The upright of a slewing turret, between its foot and the fork that carries a lifting arm. Heights are from the part's lower end.
- Below: a foot tube, 200 mm outside, 8 mm wall, on the same axis.
- Above: a fork plate, underside at 680 mm.
- Two pairs of equipment brackets, bored to 200 mm, sit at 120 and 435 mm.
- The arm's lower bar pivots on the tube's axis at 810 mm. It is 70 mm square. It swings forward and down to 48.3° below level and must not touch.
- Load: 6.4 kN m of bending and 21 kN of compression.
- Number: 200 a year.

Tube of the same section as the foot, 200 × 8, lets the two be butt-welded with no step. Its bending stress is 6,400,000 / 223,000 = 29 MPa in the full section and about 45 MPa where the upper end is notched. Compression adds about 5 MPa, so mild steel S235 is enough. The part is sawn to 680 mm.

The only shaping is a notch in the front of the upper end. At 48.3° down, the bar's lower edge crosses the tube's front about 35 mm below its top. The notch is 48 mm deep, which leaves 13 mm of height. It is 88 mm wide, 9 mm more than the bar on each side. Its lower corners have a 12 mm radius so that no crack starts there. The back of the tube stays whole up to the fork plate.

CAD program (FreeCAD, mm):

```python
"""Turret tube."""

import FreeCAD as App
import Part
from FreeCAD import Vector

COLUMN_D, COLUMN_WALL = 200, 8
NECK_L = 150
FOOT_Z, FOOT_T = 1070, 20
TURRET_Z = FOOT_Z + FOOT_T
TOP_Z = 1920
NOTCH_W = 88
NOTCH_DEPTH = 48
NOTCH_R = 12


def round_tube(d, wall, length):
    bar = Part.makeCylinder(d / 2, length)
    return bar.cut(Part.makeCylinder(d / 2 - wall, length))


top = TOP_Z - TURRET_Z - NECK_L
tube = round_tube(COLUMN_D, COLUMN_WALL, top)

notch = Part.makeBox(COLUMN_D, NOTCH_W, 2 * NOTCH_DEPTH,
                     Vector(0, -NOTCH_W / 2, top - NOTCH_DEPTH))
notch = notch.makeFillet(NOTCH_R, [e for e in notch.Edges if e.BoundBox.XLength > 1])
tube = tube.cut(notch)

result = tube
Part.show(result)
```
